A racing quadcopter's roof stands above its deck on four of these; at 2,000 craft a year that makes 8,000.

- Deck and roof faces are 30 mm apart and parallel.
- At each end an M3 screw, 8 mm long, comes through a 2 mm plate on the part's axis.
- At the nose, a propeller's tip circle passes 6.2 mm from the axis, and the blade must never touch.
- A flat landing puts 250 N on the roof, about 63 N on each if shared evenly.
- It gets wet grass, grit and vibration. Every gram counts.

At 63 N the load is small, so the threads and the propeller decide the shape. The screws reach 6 mm into each end, so I tap M3 7 mm deep and put a 6 mm collar, 7 mm long, round each thread. That leaves 1.5 mm of wall outside the thread and 3.2 mm to the blade.

Between the collars the post needs much less metal. Short cones lead down to a 4.8 mm waist, which saves about 0.4 g a post. With the 2.5 mm tap drill run right through, the waist still has 13 mm², so 63 N makes 5 MPa.

All of it is round, so it is turned from 6061-T6 bar, parted off, then faced and tapped at the second end. It is anodised against the wet. Both ends are alike, so it can't be fitted upside down.

CAD program (build123d, mm):

```python
"""Standoff. A waisted pillar, tapped M3 at both ends. Its tap drill goes right through"""

from build123d import *

THREAD = 3
PITCH = 0.5
TAP_DRILL = THREAD - PITCH
THREAD_MOUTH = 3.3
POST_LONG = 30
COLLAR_D = 6
COLLAR_LONG = 7
CONE_LONG = 2
WAIST_D = 4.8
POST_CHAMFER = 0.2
POST_THREAD_DEEP = 7

collar, waist_radius, middle = COLLAR_D / 2, WAIST_D / 2, POST_LONG / 2
outside = [(collar - POST_CHAMFER, 0), (collar, POST_CHAMFER), (collar, COLLAR_LONG),
           (waist_radius, COLLAR_LONG + CONE_LONG), (waist_radius, middle)]
inside = [(TAP_DRILL / 2, middle), (TAP_DRILL / 2, POST_THREAD_DEEP), (THREAD / 2, POST_THREAD_DEEP),
          (THREAD / 2, (THREAD_MOUTH - THREAD) / 2), (THREAD_MOUTH / 2, 0)]
with BuildPart() as post:
    with BuildSketch(Plane.XZ):
        Polygon(outside + inside, align=None)
    revolve(axis=Axis.Z)
    mirror(about=Plane.XY.offset(middle))

result = post.part
```
